On top of a dispensing robot's lift column, a plate must hold the 0.7 kg lift motor hanging behind the column, with its 40 mm flange, 30 mm pilot and two M4 screws on a 46 mm circle. Motor and lift screw each have a 20-tooth, 3 mm pitch pulley with 22 mm flanges, joined by an endless 174 mm belt that pulls up to 100 N; the pulleys start 8 mm above the column, and an 18 mm lock nut round the screw stands 2 mm above it. Measured back from the screw's axis, the column's rear wall runs from 22 to 30 mm with M4 threads at 26 mm, 22 mm either side; a belt cover needs screws at 50 mm, 38 mm either side, and a drag chain bracket fixes 8 mm left of centre at 131 and 151 mm. 50 are needed a year.

The belt sets the distance: (174 - 20 x 3) / 2 = 57 mm between axes. An endless belt has to pass over the pulley flanges and then be drawn tight, so the motor's pilot and screws sit in slots. They allow 3 mm inward and 1 mm outward. The pilot slot is 30.1 mm wide, so the motor can only slide straight.

The plate is 6061-T6, milled from 6 mm stock, which leaves 2 mm under the pulleys. A 20 mm hole clears the lock nut.

It is as wide as the column, 98 mm, and rests on the column's top; two M4 screws hold it to the rear wall. The motor's 7 N hangs only 27 mm behind that wall.

Behind the motor the plate narrows to a 32 mm tail that ends 159 mm from the screw. The tail has two M4 threads for the drag chain, which saves a separate bracket.

The part in build123d (millimetres):

```python
"""Motor plate."""

from functools import cache
from math import cos, dist, radians, sin
from build123d import *

PITCH = {3: 0.5, 4: 0.7, 5: 0.8, 6: 1, 8: 1.25, 10: 1.5, 12: 1.75}
CLEARANCE = {3: 3.4, 4: 4.5, 5: 5.5, 6: 6.6}
LEAD_IN = 0.4
POST_FRONT = 175
SCREW_Z = 22
FLOOR = 8
MOTOR_PILOT = 30
MOTOR_SCREWS = [(s * 23 * cos(radians(45)), s * 23 * sin(radians(45))) for s in (-1, 1)]
PORT_Y = 22  # the M4 threads in the column's rear wall, so far either side; FLOOR is that wall's thickness
BRIDGE_WING_TOP = 64
CARRIAGE = (124, 126, 10)
COLUMN_W = 98
COLUMN_BACK = POST_FRONT - FLOOR - BRIDGE_WING_TOP - CARRIAGE[2]
BELT_CENTRES = 57
MOTOR_PLATE_T = 6
BELT_SLACK, BELT_TAKE_UP = 3, 1  # the motor slides in to pass the belt over the flanges, and out to tension it
LIFT_CAP_SCREWS = [(s * 38, 50) for s in (-1, 1)]
CHAIN_Y = 204
CHAIN_FIX = [(-8, -10), (-8, 10)]
WAYS = {"+X": (1, 0, 0), "-X": (-1, 0, 0), "+Y": (0, 1, 0), "-Y": (0, -1, 0), "+Z": (0, 0, 1), "-Z": (0, 0, -1)}
CUT = Mode.SUBTRACT


def span(size):
    """From and to: a single size lies about the middle."""
    return tuple(sorted(size)) if isinstance(size, tuple) else (-size / 2, size / 2)


def aim(point, z="+Z", x=None):
    """A place whose z points one way, and its x another."""
    z = WAYS.get(z, z)
    return Location(Plane(point, WAYS.get(x, x) or ((0, 1, 0) if abs(z[0]) == 1 else (1, 0, 0)), z))


def on(face, level, points=((0, 0),)):
    """Places on a face, z outward. A face is a plane, or a way with the other two coordinates in their order."""
    if isinstance(face, Plane):
        return [Location(face) * Pos(u, v, level) for u, v in points]
    k = "XYZ".index(face[1])
    return [aim((*p[:k], level, *p[k:]), face) for p in points]


def moved(points, du=0, dv=0):
    return [(p[0] + du, p[1] + dv, *p[2:]) for p in points]


def both(half):
    """A symmetric outline from its right half."""
    return half + [(-p[0], *p[1:]) for p in half[::-1]]


def outline(points):
    """A closed sketch through corners; a third number rounds that corner."""
    with BuildSketch() as sketch:
        Polygon(*[p[:2] for p in points], align=None)
        for radius in {p[2] for p in points if len(p) > 2}:
            fillet([v for v in sketch.vertices() if any(p[2:] == (radius,) and dist(p[:2], (v.X, v.Y)) < 1e-6 for p in points)], radius)
    return sketch.sketch


def slots(length, width, points=((0, 0),), angle=0):
    with BuildSketch() as sketch:
        with Locations(*points):
            SlotOverall(length, width, rotation=angle)
    return sketch.sketch


def prism(sketch, axis, size, mode=Mode.ADD):
    """Extrudes a sketch, or an outline's corners, along an axis."""
    low, high = span(size)
    plane = {"X": Plane.YZ.offset(low), "Y": Plane.XZ.offset(-low), "Z": Plane.XY.offset(low)}[axis]
    extrude(plane * (outline(sketch) if isinstance(sketch, list) else sketch), high - low, dir=WAYS["+" + axis], mode=mode)


def hole(places, d, depth, kind="drilled", pitch=None):
    """Round holes; a seat gets its lead-in. Kind and pitch tell the shop which tools make them."""
    with Locations(*places):
        Cylinder(d / 2, depth, align=(Align.CENTER, Align.CENTER, Align.MAX), mode=CUT)
        if kind in ("reamed", "bored"):
            Cone(d / 2 - LEAD_IN, d / 2 + LEAD_IN, 2 * LEAD_IN, align=(Align.CENTER, Align.CENTER, Align.MAX), mode=CUT)


def tapped(places, d, depth, blind=False, pitch=None):
    """A thread; under a blind one the tap drill goes on for three pitches."""
    pitch = pitch or PITCH[d]
    if blind:
        hole(places, round(d - pitch, 1), depth + 3 * pitch)
    hole(places, d, depth, "tapped", pitch)


def either_side(centre, du=0, dv=0):
    return [(centre[0] + s * du, centre[1] + s * dv) for s in (-1, 1)]


PORTS = either_side((0, -FLOOR / 2), du=PORT_Y)
PLATE_PORTS = [(y, SCREW_Z - z) for y, z in PORTS]
CHAIN_OUT = CHAIN_Y - (COLUMN_BACK - FLOOR - SCREW_Z)
PLATE_FRONT, PLATE_BACK = -21, BELT_CENTRES + 25


def tension_slot(width, at=(0, 0)):
    """A slot for the motor's pilot or for one of its screws."""
    return slots(width + BELT_SLACK + BELT_TAKE_UP, width, moved([at], 0, BELT_CENTRES + (BELT_TAKE_UP - BELT_SLACK) / 2), 90)


PILOT_SLOT, MOTOR_SLOTS = tension_slot(MOTOR_PILOT + 0.1), [tension_slot(CLEARANCE[4], at) for at in MOTOR_SCREWS]


@cache
def make_motor_plate():
    """On the column's top, about the screw; its tail carries the drag chain."""
    w, t = COLUMN_W / 2, MOTOR_PLATE_T
    with BuildPart() as deck:
        prism(both([(w, PLATE_FRONT), (w, PLATE_BACK, 8), (16, PLATE_BACK, 6), (16, CHAIN_OUT + 18, 3)]), "Z", (0, t))
        hole(on("-Z", 0), 20, t)  # takes the screw's lock nut
        for slot in (PILOT_SLOT, *MOTOR_SLOTS):
            prism(slot, "Z", (0, t), CUT)
        tapped(on("-Z", 0, moved(CHAIN_FIX, 0, CHAIN_OUT)), 4, t)
        hole(on("-Z", 0, PLATE_PORTS), CLEARANCE[4], t)
        hole(on("-Z", 0, LIFT_CAP_SCREWS), 4, t)
    return deck.part


result = make_motor_plate()
```
